Bare 14.4 kV bars and contacts in an air-insulated switchgear cabinet stand on posts, 24 to a cabinet and 7200 a year, and this is the insulating body of that post. It joins two round aluminium inserts on one axis, each 70 mm in diameter and 18 mm deep with a groove 1.5 mm deep round its rim, whose outer faces lie flush with the post's ends and 165 mm apart; one is bolted to earthed steel and the other to the live part. It must withstand a 95 kV impulse with at least 152 mm of air and 347 mm of surface path in air that can be damp and dusty, and a 14 kA fault can push the bar with about 0.6 kN, sideways at 45 mm beyond the live face or along the axis.

Dust and damp make the surface, not the air, the weak path: the 165 mm between the end faces already exceeds the 152 mm asked. Six sheds, 100 mm across on a 56 mm core, each add about 36 mm, and the path grows to roughly 400 mm against 347.

I cast the body in epoxy, gelled under pressure round the inserts, which bonds them in without a joint. At 7200 a year the mould pays. The sheds taper from 10 mm at the root to 5 mm at the rim so that its halves can open, and their corners are rounded.

Each end swells to 82 mm, which puts 6 mm of resin round the insert and into its groove, so that it can't pull out. Between the inserts there is 129 mm of solid resin.

The core is most stressed where it leaves the foot's cap, 184 mm from the load: 600 N x 184 mm / 17 200 mm³ = 6.4 MPa, which is low for cast epoxy.

The model, in FreeCAD:

```python
"""Post insulator."""

import math

import FreeCAD as App
import Part
from FreeCAD import Vector

POST_H = 165
INSERT_D = 70
INSERT_H = 18
CAP_R, CAP_H = 41, 23  # the resin round an insert
POST_SHEDS = (38, 18, 6)


def outline(*corners):
    """A polygon; a third number rounds that corner."""
    points = [Vector(corner[0], 0, corner[1]) for corner in corners]
    bends = []
    for i, corner in enumerate(corners):
        spot = points[i]
        if len(corner) == 2:
            bends.append((spot,))
            continue
        radius = corner[2]
        back = (points[i - 1] - spot).normalize()
        ahead = (points[(i + 1) % len(points)] - spot).normalize()
        half = back.getAngle(ahead) / 2
        reach = radius / math.tan(half)
        middle = spot + (back + ahead).normalize() * (radius / math.sin(half) - radius)
        bends.append((spot + back * reach, middle, spot + ahead * reach))

    edges = []
    for i, bend in enumerate(bends):
        edges.append(Part.LineSegment(bends[i - 1][-1], bend[0]).toShape())
        if len(bend) == 3:
            edges.append(Part.Arc(*bend).toShape())
    return Part.Face(Part.Wire(edges))


def lathe(*profile):
    """Revolves (radius, z) corners about z."""
    return outline(*profile).revolve(Vector(0, 0, 0), Vector(0, 0, 1), 360)


def sheds(core, rim, first, pitch, count):
    """Corners of a row of drafted, rounded sheds."""
    root, tip, root_r, tip_r = 5, 2.5, 3, 2  # half thicknesses and radii
    corners = []
    for z in range(first, first + pitch * count, pitch):
        corners += [(core, z - root, root_r), (rim, z - tip, tip_r), (rim, z + tip, tip_r), (core, z + root, root_r)]
    return corners


def insert_rim(radius, face, way):
    """The grooved rim that keys an insert into the resin, from its face inward."""
    key, land = 1.5, INSERT_H / 3
    return [(radius - deep, face + way * z) for deep, z in ((0, 0), (0, land), (key, land + key), (key, 2 * land - key), (0, 2 * land), (0, INSERT_H - key), (key, INSERT_H))]


def end_cap(core, face, way, radius=CAP_R, insert_d=INSERT_D):
    """Corners of the resin round an insert, from the core to the insert's back."""
    slope, blend = 3, 2
    return [(core, face + way * (CAP_H + slope), blend), (radius, face + way * CAP_H, blend), (radius, face), *insert_rim(insert_d / 2, face, way)]


core, rim = 28, 50
result = lathe(
    (0, INSERT_H),
    *end_cap(core, 0, 1)[::-1],
    *sheds(core, rim, *POST_SHEDS),
    *end_cap(core, POST_H, -1),
    (0, POST_H - INSERT_H),
)
Part.show(result)
```
